This part is the front half of a children's table-top robot's case, 20,000 a year. With z up from the table and x back from the seam, the rear half closes on it with eight 2.9 mm screws at (0, ±79.5, 31), (−15, ±34, 153), (0, ±102.5, 192.5) and (−6, ±56, 298); it carries a 199 × 129 × 1.1 mm glass leaning back 18° at (−50, 0, 247), a 151 × 97 mm panel 2.8 mm behind the glass's front, a 9.4 mm camera bezel in the chin at x −58.5, 8.2 mm microphone boots at y ±22, z 147.5, a 30 mm button ring at z 96, and half of each arm (z 98.5) and ear (z 236), and it stands on the base at z 16.5. The base is screwed to a 2 mm frame, from z 21.5 to 23.5, whose edge the two halves hold. A carrier presses the panel home, with four 2.9 mm screws in bosses that end at (−29, ±84, 269.6) and (−46.3, ±84, 216.4). A child leans on the head or squeezes the arms with 100 N, and storage goes down to −20 °C.

Nearly everything here mounts from behind, so the shell is an ABS moulding drawn toward the face, and its screw bosses all point back along x. The wall is 2.5 mm.

The glass lies in a recess with 0.6 mm of room all round: cooling from 20 to −20 °C closes the 199 mm length by about 0.57 mm, against 1.2 mm in all. A 1.2 mm shoulder laps the panel's frame, so the panel presses on the shell and not on the glass.

At the seam, the inner half of the wall runs on as a 2 mm lip beside the neck and over the crown, which lines up the two halves. Webs tie the seam bosses to the wall. Ribs behind each arm's edge take a squeezing hand.

The chin hole points down just ahead of the chest, which blocks a side core. It is drilled after moulding.

The part in CadQuery (millimetres):

```python
"""Front shell."""

import math
import cadquery as cq

WALL = 2.5  # shells and base
DRAFT = 0.6  # degrees on ribs, bosses and wells
GAP = 0.15  # round trim in its opening
BODY_ROWS = [(3, 67, 67, 76), (30, 78, 74, 86), (60, 83, 76, 89), (90, 81, 74, 87), (120, 72, 67, 79), (150, 53, 54, 60), (175, 27, 35, 34)]
NECK_R = 6
HEAD_Z, HEAD_W, HEAD_H = 236, 226, 152
HEAD_FULL = 3.9  # 2 is an ellipse, 6 nearly square
CHEEK_LEAN = 0.25
FACE_X, FACE_Z, FACE_TILT = -50, 247, 18
GLASS_W, GLASS_H, GLASS_FULL, RIM = 199, 129, 4.1, 1.9
VIEW_W, VIEW_H = 142, 85  # clear field in the black border, 1 larger all round than the panel's lit area
TONGUE_L = 2  # stepped lip of the seam
TONGUE_RUNS = [(153, 184), (272, 315)]  # from and to what height
EAR_Y, EAR_BOSS, EAR_FLARE, EAR_BLEND = 116, 59, 40, 6
EAR_RING = 55
EAR_HOLE = 51
EAR_RECESS = 1.8
EAR_LIP = 2
ARM = (98.5, 101, 74, 0.12)
ARM_FLANGE = (2.65, 4.1)
ARM_LAP = 2.5
ARM_TABS = [(-19, 74, 62), (-15, 54, 135)]  # tips of the bosses that they are screwed to
ARM_KEEPERS, ARM_PLAY = (76, 100), 0.55  # heights of the ribs behind its flange, and their room along y
BUTTON_Z = 96
BUTTON_RING = 30
BUTTON_BOSS_X = -68
BUTTON_PITCH = 42
MIC_Y, MIC_Z, MIC_PORT = 22, 147.5, 2.2
MIC_X = -43
MIC_H = 2.7
BOOT_D = 8
BOOT_FLOOR = 1.2
COMB_X, COMB_Z, COMB_W, COMB_SLOT, COMB_PINCH = -36, 150, 30, 6, 0.2
COMB = {"base": (-7, 4.5), "speaker": (0.5, 2.2), "port power": (5.5, 3.2), "button": (11, 2.2)}
GLASS_T, GASKET_T = 1.1, 0.5
PANE_ROOM = 0.6  # round glass and panel, as the case shrinks in the cold
LCD_W = 151
LCD_H = 97
LCD_UP = -2.5
LEDGE = GLASS_T + GASKET_T
SHOULDER_T, SHOULDER_BACK = 1.2, 1  # the ledge laps the panel's frame, so far back from the clear field
LCD_D = LEDGE + SHOULDER_T
HAT_U = 84
HAT_V = 28
HAT_D = 13
TAIL_U = 30
TAIL_V = -63.7
EYE_V = 58.5
CHIN_X = -58.5
CHIN_HOLE = 9.5
BARREL_D = 6.8
BARREL_L = 1.7
CHIN_SEAT, CHEEK_X, CHEEK_TOP = 3, -52.5, 182.5  # the bezel's flat seat, and the two cheeks that keep it square
BEZEL_W = 11.3
CLAMP_X = -49.5
CLAMP_Y = 11
CLAMP_Z = 188
BIG = (2.9, 2.3, 3.2, 5.8)
SMALL = (2.2, 1.7, 2.4, 4.6)
SHELL_SCREWS = [((0, 79.5, 31), 0, 3.4), ((-15, 34, 153), 0, 1.4), ((0, 102.5, 192.5), 0, 3.4),
                ((-6, 56, 298), 90, 1.4)]
BASE_Z = 16.5
BASE_LIP = 2.5  # the inner half of the base's wall rises so far into the shells
FRAME_Z = 21.5
FRAME_T = 2
KEEPER_REACH = 6
FRONT_SCREW = (-56, 13)
SIDES = (-1, 1)  # left, right


def sin(degrees):
    return math.sin(math.radians(degrees))


def cos(degrees):
    return math.cos(math.radians(degrees))


def tan(degrees):
    return math.tan(math.radians(degrees))


def along_x(x, y, z, way=1):
    """A place whose z points backward (way 1) or forward (-1), and whose y points up."""
    return cq.Location(cq.Plane((x, y, z), (0, way, 0), (way, 0, 0)))


FACE = cq.Plane((FACE_X, 0, FACE_Z), (0, 1, 0), (cos(FACE_TILT), 0, -sin(FACE_TILT)))


def on_face(u, v, depth):
    return FACE.toWorldCoords((u, v, depth))


def girth(z, inset=0):
    """Front depth, rear depth and half width of the body at a height, on one smooth curve through its rows."""
    def size(z, k):
        return sum(row[k] * math.prod((z - other[0]) / (row[0] - other[0]) for other in BODY_ROWS if other is not row) for row in BODY_ROWS)
    return [size(z, k) - inset * math.hypot(1, size(z + 0.5, k) - size(z - 0.5, k)) for k in (1, 2, 3)]


def flank(x, z, inset=0):
    """The body's half width at a place along its front."""
    front, _, half = girth(z, inset)
    return half * math.sqrt(1 - (x / front) ** 2)


def loop(point, count):
    """A smooth closed outline through point(angle) at even angles."""
    points = [cq.Vector(*point(360 * k / count)) for k in range(count)]
    return cq.Wire.assembleEdges([cq.Edge.makeSpline(points, periodic=True, parameters=list(range(count + 1)))])


def waist(z, inset=0):
    """The body's outline at height z."""
    front, rear, half = girth(z, inset)
    return loop(lambda a: ((rear if cos(a) > 0 else front) * cos(a), half * sin(a), z), 16)


def squircle(width, height, full):
    def point(a):
        r = (abs(cos(a)) ** full + abs(sin(a)) ** full) ** (-1 / full)
        return width / 2 * r * sin(a), height / 2 * r * cos(a), 0
    return loop(point, 32)


def body(inset=0):
    low, high = BODY_ROWS[0][0], BODY_ROWS[-1][0]
    return cq.Solid.makeLoft([waist(low + (high - low) * k / 8, inset) for k in range(9)])


def cheek(t):
    """How far the head is drawn in, from the seam (0) to the face (1)."""
    return CHEEK_LEAN * t + (1 - CHEEK_LEAN) * t * t


def brow(t, way, inset=0):
    """The head's middle line, over the top (way 1) or under the chin (-1)."""
    edge, seam = on_face(0, way * (GLASS_H / 2 + RIM - 1.1 * inset), 0), HEAD_Z + way * (HEAD_H / 2 - inset)
    return cq.Vector(edge.x * t, 0, seam + (edge.z - seam) * cheek(t))


def head(inset=0):
    width, sections = HEAD_W - 2 * inset, []
    for t in (k / 4 for k in range(5)):
        low, high = brow(t, -1, inset), brow(t, 1, inset)
        plane = cq.Plane((low + high) * 0.5, (0, 1, 0), (high.z - low.z, 0, low.x - high.x))
        across = width + (GLASS_W + 2 * (RIM - 1.1 * inset) - width) * cheek(t)
        outline = squircle(across, (high - low).Length, HEAD_FULL + (GLASS_FULL - HEAD_FULL) * cheek(t))
        sections.append(outline.moved(cq.Location(plane)))
    return cq.Solid.makeLoft(sections)


EARS = [cq.Location(cq.Plane((0, side * EAR_Y, HEAD_Z), (0, 0, 1), (0, side, 0))) for side in SIDES]


def ear_boss(diameter, sunk, edge=0):
    boss = cq.Workplane(obj=cq.Solid.makeCone(diameter / 2 + 20 * tan(EAR_FLARE), diameter / 2, 20, cq.Vector(0, 0, -sunk - 20)))
    if edge:
        boss = boss.faces(">Z").edges().fillet(edge)
    return boss.val()


def is_neck(edge):
    box = edge.BoundingBox()
    return 150 < box.zmin < box.zmax < 180 and box.ylen > 20


def is_ear_root(edge):
    box = edge.BoundingBox()
    return abs(edge.Center().y) > 100 and box.xmin < 1 and 30 < box.xlen < 45 and 2 < box.ylen < 12


def skin(inset=0):
    """Head and body before the seam, solid; with an inset, what lies so deep under the surface."""
    behind = cq.Workplane().box(200, 400, 800, centered=(False, True, True))
    case = cq.Workplane(obj=body(inset)).cut(behind).union(head(inset))
    case = case.edges().filter(is_neck).fillet(NECK_R + inset)
    if inset in (0, WALL):
        boss = ear_boss(EAR_RING + 2, EAR_RECESS + EAR_LIP) if inset else ear_boss(EAR_BOSS, 0, 1.5)
        for place in EARS:
            case = case.union(boss.moved(place))
        case = case.cut(behind)
    if not inset:
        case = case.edges().filter(is_ear_root).fillet(EAR_BLEND)
    return case


def pillar(diameter, length):
    """A drafted round: its tip on z = 0, its root below."""
    return cq.Solid.makeCone(diameter / 2 + length * tan(DRAFT), diameter / 2, length, cq.Vector(0, 0, -length))


def pilot(screw, depth):
    """The drafted hole of a tapping screw, from z = 0 down, with a lead-in."""
    r = screw[1] / 2 + 0.04
    return (
        cq.Workplane("XZ")
        .polyline([(0, 0), (r + 0.3, 0), (r, -0.3), (r - depth * tan(DRAFT), -depth), (0, -depth)])
        .close()
        .revolve(360, (0, 0, 0), (0, 1, 0))
        .val()
    )


def post(screw, length):
    """A screw boss: its tip on z = 0, its root below. The pilot goes as deep as its core pin can."""
    return cq.Workplane(obj=pillar(screw[3], length)).cut(pilot(screw, min(length, 10.5 * screw[1]))).val()


def rib(width, thick, length):
    """A drafted rib or block that has these sizes on z = 0; its root lies below."""
    grow = 2 * length * tan(DRAFT)
    return cq.Workplane("XY").workplane(offset=-length).rect(width + grow, thick + grow).extrude(length, taper=DRAFT).val()


def rod(diameter, low, high):
    return cq.Solid.makeCylinder(diameter / 2, high - low, cq.Vector(0, 0, low))


def rectangle(width, height):
    return cq.Workplane("XY").rect(width, height).val()


def mirrored(x, y, z):
    return [(x, side * y, z) for side in SIDES]


def egg(oval, grow=0.0, side=-1):
    """An arm's outline, drawn out sideways through the body's flank."""
    z, length, width, taper = oval
    lean = 33 * tan(DRAFT)  # the arm that fills this opening is moulded sideways, and needs draft

    def outline(y, more):
        return loop(lambda a: ((width / 2 * (1 - taper * cos(a)) + more) * sin(a), side * y, z + (length / 2 + more) * cos(a)), 16)
    return cq.Solid.makeLoft([outline(42, grow + lean), outline(108, grow - lean)], True)


def through_face(outline, u, v, depth, ahead, behind):
    """An outline on the face, drawn out along x, the way the mould opens."""
    place = cq.Location((-ahead, 0, 0)) * cq.Location(FACE) * cq.Location((u, v, depth))
    return cq.Solid.extrudeLinear(outline.moved(place), [], cq.Vector(ahead + behind, 0, 0))


def seam_lip(inset, length, more=0.0):
    """The inner half of the wall at the seam, drawn out backward where the lip runs."""
    land = max(skin(inset).faces("|X").vals(), key=lambda f: f.Area())
    runs = [cq.Solid.makeBox(20, 300, high - low + 2 * more, cq.Vector(-10, -150, low - more)) for low, high in TONGUE_RUNS]
    return cq.Workplane(obj=cq.Solid.extrudeLinear(land, cq.Vector(length, 0, 0))).intersect(cq.Compound.makeCompound(runs))


def base_rebate():
    return cq.Solid.extrudeLinear(waist(BASE_Z, WALL / 2 - GAP / 2), [], cq.Vector(0, 0, BASE_LIP + 0.2))


def side_openings():
    """Ears and arms, half in each shell."""
    ear = rod(EAR_HOLE, -12, 0).fuse(rod(EAR_RING + 2 * GAP, -EAR_RECESS, 6))
    return [ear.moved(place) for place in EARS] + [egg(ARM, GAP, side) for side in SIDES]


def frame_keepers():
    """Shelves under and over the base frame's edge."""
    across = FRONT_SCREW[1]
    front, _, half = girth(FRAME_Z)
    tip = front * math.sqrt(1 - (across / half) ** 2) - KEEPER_REACH
    return [rib(12, 2, 12).moved(along_x(-tip, y, z)) for y in (-across, across) for z in (FRAME_Z - 1.03, FRAME_Z + FRAME_T + 1.3)]


def arm_keepers():
    """Ribs that bear the edge of each arm's flange when a hand grips the arms."""
    middle, length, width, taper = ARM
    ribs = []
    for z in ARM_KEEPERS:
        t = (z - middle) / (length / 2 + ARM_LAP)
        edge = (width / 2 * (1 - taper * t) + ARM_LAP) * math.sqrt(1 - t * t)
        y = flank(-edge, z, ARM_FLANGE[1]) - ARM_PLAY
        ribs += [rib(10, 1.2, 25).moved(along_x(*at)) for at in mirrored(3 - edge, y - 5, z)]
    return ribs


def shell_screw_places():
    """Each shell screw's place, its z toward the other shell and its x along the web."""
    return [(cq.Location((x, side * y, z), (1, 0, 0), side * turn) * cq.Location(cq.Plane((0, 0, 0), (0, side, 0), (1, 0, 0))), web)
            for (x, y, z), turn, web in SHELL_SCREWS for side in SIDES]


CHIN_T = CHIN_X / brow(1, -1).x
CHIN_SLOPE = brow(CHIN_T - 0.01, -1) - brow(CHIN_T + 0.01, -1)
CHIN = cq.Location(cq.Plane(brow(CHIN_T, -1), (0, 1, 0), (-CHIN_SLOPE.z, 0, CHIN_SLOPE.x)))  # z runs inward along the camera
HATS = [(u, v) for u in (-HAT_U, HAT_U) for v in (-HAT_V, HAT_V)]
HAT_PLACES = [along_x(*on_face(u, v, HAT_D).toTuple()) for u, v in HATS]
MIC_PLACES = [along_x(*at) for at in mirrored(MIC_X, MIC_Y, MIC_Z)]


def front_openings():
    skew = (WALL - SHOULDER_T) * tan(FACE_TILT)
    return [
        through_face(rectangle(VIEW_W + 2 * SHOULDER_BACK, VIEW_H + 2 * SHOULDER_BACK), 0, 0, LEDGE + SHOULDER_T / 2, 2, 4),  # display
        through_face(rectangle(LCD_W + 2 * PANE_ROOM, LCD_H + skew + 2 * PANE_ROOM), 0, LCD_UP - skew / 2, LCD_D, 0, 4),  # the panel's pocket
        through_face(cq.Workplane("XY").circle(BARREL_D / 2 + 0.35).val(), 0, EYE_V, LEDGE + WALL - BARREL_L / 2, 2.6, 3),  # front camera
        through_face(rectangle(8, 1.6), TAIL_U, TAIL_V, LEDGE, 0.5, 4.5),  # touch ribbon
        rod(BUTTON_RING + 2 * GAP, -6, 9).moved(along_x(-girth(BUTTON_Z)[0], 0, BUTTON_Z)),
        *[rod(MIC_PORT, -14, -2).moved(place) for place in MIC_PLACES],
    ]


inside = cq.Workplane("XY")
for place, web in shell_screw_places():
    inside = inside.union(post(BIG, 40).moved(place))
    inside = inside.union(rib(24, web, 38).moved(place * cq.Location((BIG[1] / 2 + 13.2, 0, -0.01))))
for place in HAT_PLACES:
    inside = inside.union(post(BIG, 13).moved(place))
for at in [*(at for tab in ARM_TABS for at in mirrored(*tab)), *mirrored(BUTTON_BOSS_X, BUTTON_PITCH / 2, BUTTON_Z), *mirrored(CLAMP_X, CLAMP_Y, CLAMP_Z)]:
    inside = inside.union(post(SMALL, 27).moved(along_x(*at)))
for place in MIC_PLACES:
    inside = (
        inside.union(pillar(BOOT_D + 2.8, 20).moved(place * cq.Location((0, 0, MIC_H + BOOT_FLOOR))))
        .cut(rod(BOOT_D, 0, 5).moved(place))
        .cut(pillar(BOOT_D - 2.6, 17).moved(place * cq.Location((0, 0, 0), (1, 0, 0), 180) * cq.Location((0, 0, 17))))
    )
# the camera bezel's seat and cheeks
seat = rectangle(BEZEL_W + 1.6, BEZEL_W + 0.4).moved(CHIN * cq.Location((0, 0, CHIN_SEAT)))
inside = inside.union(cq.Solid.extrudeLinear(seat, [], cq.Vector(-10, 0, 0)))
for at in mirrored(CHEEK_X, BEZEL_W / 2 + 0.8, CHEEK_TOP - 5):
    inside = inside.union(rib(1.2, 10, 16).moved(along_x(*at)))
for keeper in frame_keepers() + arm_keepers():
    inside = inside.union(keeper)
inside = inside.union(rib(COMB_W, 1.2, 24).moved(along_x(COMB_X + COMB_SLOT, 0, COMB_Z)))
for y, width in COMB.values():
    inside = inside.cut(rib(width - COMB_PINCH, 3, COMB_SLOT).moved(along_x(COMB_X, y, COMB_Z, -1)))
inside = inside.intersect(skin(1.3))

# the ledge under the glass
ledge = cq.Solid.makeBox(230, 150, 10, cq.Vector(-115, -72, LEDGE + WALL - 10)).moved(cq.Location(FACE))
room = skin(WALL).cut(ledge)

shell = (
    skin()
    .cut(room)
    .union(seam_lip(1.3, TONGUE_L).cut(seam_lip(WALL - 0.1, TONGUE_L, 1)))
    .cut(cq.Workplane("XY").box(400, 400, BASE_Z, centered=(True, True, False)))
    .cut(base_rebate())
)
for opening in side_openings():
    shell = shell.cut(opening)
shell = shell.union(inside)
recess = squircle(GLASS_W + 2 * PANE_ROOM, GLASS_H + 2 * PANE_ROOM + GLASS_T * tan(FACE_TILT), GLASS_FULL)
shell = shell.cut(through_face(recess, 0, (LEDGE - GLASS_T / 2) * tan(FACE_TILT), LEDGE, 4, 0))
for opening in front_openings():
    shell = shell.cut(opening)
shell = shell.cut(rod(CHIN_HOLE, -3, WALL + 1).moved(CHIN))

result = shell
```
